One side of a furnace's cabinet is an opening 740 mm wide and 560 mm high in an aluminium frame, with a bracket of 40 mm legs in each corner that offers an M5 thread 14 mm from both edges, on a face 1.5 mm below the frame's. The panel that closes it flush is also the fourth wall of an extracted box for gas and solvent, so it may have no vents, and it carries 1/4 inch bulkhead unions with 11.1 mm threads: from the opening's lower front corner, gas inlets at 65, 125 and 185 mm back, 430 up, and mist pipes at 346 and 394 back, 430 up, and at 370 back, 462 up; the box stands from 42 to 428 back and above 170 up. A power inlet plate of 110 x 150 mm, centred 205 back and 90 up, goes on from outside with M3 screws at 94 x 134 mm, and its breaker reaches 68 mm above its middle; we make 20 cabinets a year.

A large flat cover with many ports, at 20 a year, suits laser-cut and folded sheet, which needs no tooling. It is DC01 steel, powder coated after its nuts are pressed in and its earth stud is welded on. The 1.5 mm thickness brings it flush with the frame, since the brackets sit that much lower.

- **Outline:** 739 x 559 mm leaves 0.5 mm all round.
- **Folded edges:** the panel is held only at its four corners, so all four edges turn in to a depth of 18 mm for stiffness. The folds stop 42.5 mm from the opening's corners and clear the 40 mm brackets.
- **Unions:** six 11.5 mm holes fit closely round the threads. The sheet is otherwise closed where it forms the wall of the extracted box, which begins 9 mm above the power inlet's opening.
- **Power inlet:** an opening of 76 x 142 mm passes the breaker with 3 mm to spare above it, and the plate still laps it on every side. Four 4.2 mm holes beside it take pressed-in M3 nuts, so the plate comes off from outside.
- **Earth:** the panel is coated steel and carries the 230 V inlet, so without an earth connection a loose live wire could put 230 V on it. An M5 x 16 stud for a 6 mm2 earth wire is therefore welded on inside, 350 mm back and 110 up from the opening's lower front corner, which is below the extracted box. It goes on before the panel is coated, and its thread is masked.

CAD program (CadQuery, mm):

```python
"""Right panel. Its origin is the middle of its outer face: x toward the cabinet's back, y up, z outward.

GAS_INLETS, INLET_AT, PANEL_STUD, TUBE_Y and PIPE_Z count from the frame's front face and from the floor;
the opening's lower front corner is 30 back and 150 up from there.
"""

import cadquery as cq

CLEAR = {3: 3.4, 4: 4.5, 5: 5.5, 6: 6.6, 8: 9}
CLINCH = {3: (4.2, 6.3, 1.5), 4: (5.4, 7.9, 2)}

DEPTH = 800
CELL, WIDE = 30, 60  # 30-series profile, slot 8
CASTOR_H = 75
FOOT_T = 15
BASE_Z = CASTOR_H + FOOT_T
SEAT_Z = 740
SILL_Z = BASE_Z + WIDE
MID_Y = DEPTH / 2
CROSS_RAIL = DEPTH - 2 * CELL
BRACKET_LEG = 40
SHEET = 1.5
PANEL_GAP = 0.5
PANEL_SCREW = 14
PANEL_FOLD, FOLD_GAP = 18, 2.5  # depth of a panel's folded edges; their ends stop short of the brackets
RIGHT_BAY = (CROSS_RAIL, SEAT_Z - CELL - SILL_Z)
RIGHT_Z = SILL_Z + RIGHT_BAY[1] / 2
GAS_INLETS = [(95, 580), (155, 580), (215, 580)]
INLET_AT, INLET_W, INLET_H, INLET_SCREWS = (235, 240), 110, 150, (94, 134)
PANEL_STUD, STUD_D, STUD_L, STUD_COLLAR = (380, 260), 5, 16, 0.8  # M5 weld stud for the earth wire
TUBE_PITCH = 48
TUBE_Y = (MID_Y, MID_Y - TUBE_PITCH / 2, MID_Y + TUBE_PITCH / 2)
PANEL_HOLE = 11.5
PIPE_Z = (612, 580, 580)


def folded(plane, edge, end):
    """A pair of opposite folded edges, bent at an inside radius of one thickness."""
    fold = (
        cq.Workplane(plane)
        .moveTo(edge - 2 * SHEET, 0)
        .radiusArc((edge, -2 * SHEET), 2 * SHEET)
        .lineTo(edge, -PANEL_FOLD)
        .lineTo(edge - SHEET, -PANEL_FOLD)
        .lineTo(edge - SHEET, -2 * SHEET)
        .radiusArc((edge - 2 * SHEET, -SHEET), -SHEET)
        .close()
        .extrude(end, both=True)
    )
    return fold.union(fold.rotate((0, 0, 0), (0, 0, 1), 180))


def panel(width, height):
    """It is screwed at its corners only; between them, the edges are folded in for stiffness."""
    edge_x, edge_y = width / 2 - PANEL_GAP, height / 2 - PANEL_GAP
    end_x, end_y = (size / 2 - BRACKET_LEG - FOLD_GAP for size in (width, height))
    return (
        cq.Workplane("XY")
        .rect(2 * edge_x, 2 * edge_y)
        .extrude(-SHEET)
        .edges("|Z")
        .fillet(2)
        .pushPoints([(-edge_x, 0), (edge_x, 0)])
        .rect(4 * SHEET, 2 * end_y)
        .cutThruAll()
        .pushPoints([(0, -edge_y), (0, edge_y)])
        .rect(2 * end_x, 4 * SHEET)
        .cutThruAll()
        # bend reliefs
        .rarray(2 * edge_x, 2 * end_y + SHEET, 2, 2)
        .slot2D(6 * SHEET, SHEET)
        .cutThruAll()
        .rarray(2 * end_x + SHEET, 2 * edge_y, 2, 2)
        .slot2D(6 * SHEET, SHEET, 90)
        .cutThruAll()
        .union(folded("XZ", edge_x, end_y))
        .union(folded("YZ", edge_y, end_x))
        .pushPoints([(x, y) for x in (PANEL_SCREW - width / 2, width / 2 - PANEL_SCREW)
                     for y in (PANEL_SCREW - height / 2, height / 2 - PANEL_SCREW)])
        .circle(CLEAR[5] / 2)
        .cutThruAll()
    )


ports = GAS_INLETS + list(zip(TUBE_Y, PIPE_Z))
u, v = INLET_AT[0] - MID_Y, INLET_AT[1] - RIGHT_Z

inlet = (
    cq.Workplane("XY", origin=(u, v, 0))
    .rect(INLET_W - 34, INLET_H - 8)
    .extrude(-SHEET)
    .edges("|Z")
    .fillet(4)
)
inlet_screws = (
    cq.Workplane("XY", origin=(u, v, 0))
    .rarray(*INLET_SCREWS, 2, 2)
    .circle(CLINCH[3][0] / 2)
    .extrude(-SHEET)
)

# welded on before the panel is coated, with its thread masked
earth_stud = (
    cq.Workplane("XY", origin=(PANEL_STUD[0] - MID_Y, PANEL_STUD[1] - RIGHT_Z, -SHEET))
    .circle(STUD_D / 2)
    .extrude(-STUD_L)
    .faces("<Z")
    .chamfer(0.5)
    .pushPoints([(0, 0)])
    .circle(STUD_D / 2 + 0.75)  # collar
    .extrude(-STUD_COLLAR)
)

result = (
    panel(*RIGHT_BAY)
    .pushPoints([(y - MID_Y, z - RIGHT_Z) for y, z in ports])
    .circle(PANEL_HOLE / 2)  # 1/4 inch bulkhead unions
    .cutThruAll()
    .cut(inlet)
    .cut(inlet_screws)
    .union(earth_stud)
)
```
